- Outer leg of a sprung fork that holds a belt's return roller on an underwater crawler.
- Datum: the roller's axle. Its end face bears on the leg and has an M6 thread; the screw has an 18 mm washer.
- The fork's bridge is a stainless plate 38 mm wide and 6.35 mm thick, its near face 120 mm from the datum. A slot can be cut in it to suit the leg, which is welded in.
- A plastic guard lies 1.2 mm behind the leg's inner face, and the fork slides 15 mm along it.
- The roller's spring loads the fork with up to 225 N, shared by two legs.
- Exposed to knocks and sea water; 80 a year.

Half of 225 N is almost nothing for a steel strip: 113 N over (28 − 7) × 4.76 mm, at the widest hole, is about 1 MPa. Knocks and welding set the section instead. The leg is a flat 316 strip, 28 mm wide and 4.76 mm thick, so it slides past the guard with no raised feature on its inner side.

Being of one width throughout, it passes straight through a slot in the bridge, which locates it sideways before welding and leaves 5 mm of bridge at each edge. It runs on 50 mm past the bridge's near face. With no shoulder, nothing stops it lengthwise: a jig with a pin through both legs' axle holes must hold these 120 mm from the bridge's near face during welding, or the roller sits askew. At the roller end it reaches 31 mm past the axle, with 13 mm corners that leave nothing to snag.

The axle screw gets a 6.6 mm hole. Two further holes of 7 mm lie between axle and bridge.

Laser cutting makes the whole outline and all the holes in one step; tumbling takes off the burr.

The model, in FreeCAD:

```python
"""Return leg."""

import FreeCAD as App
import Part
from FreeCAD import Vector

LEG_T = 4.76
LEG_END = 31
LEG_CORNER = 13
TONGUE_W, RETURN_REACH, RETURN_TONGUE = 28, 120, 50
RETURN_LEG_HOLES, RETURN_LEG_HOLE_D = (35, 67), 7
CLEAR = {3: 3.4, 4: 4.5, 5: 5.5, 6: 6.6, 8: 9, 10: 11, 16: 16.5}


def upright_edges(shape, y):
    """The edges through the thickness at y."""
    return [e for e in shape.Edges
            if abs(e.CenterOfMass.z - LEG_T / 2) < 1e-3 and abs(e.CenterOfMass.y - y) < 1e-3]


def make_return_leg():
    top = RETURN_REACH + RETURN_TONGUE
    leg = Part.makeBox(TONGUE_W, LEG_END + top, LEG_T, Vector(-TONGUE_W / 2, -LEG_END, 0))
    leg = leg.makeFillet(LEG_CORNER, upright_edges(leg, -LEG_END))
    leg = leg.makeFillet(3, upright_edges(leg, top))
    holes = [Part.makeCylinder(CLEAR[6] / 2, LEG_T + 2, Vector(0, 0, -1))]
    for y in RETURN_LEG_HOLES:
        holes.append(Part.makeCylinder(RETURN_LEG_HOLE_D / 2, LEG_T + 2, Vector(0, y, -1)))
    return leg.cut(holes)


result = make_return_leg()
Part.show(result)
```
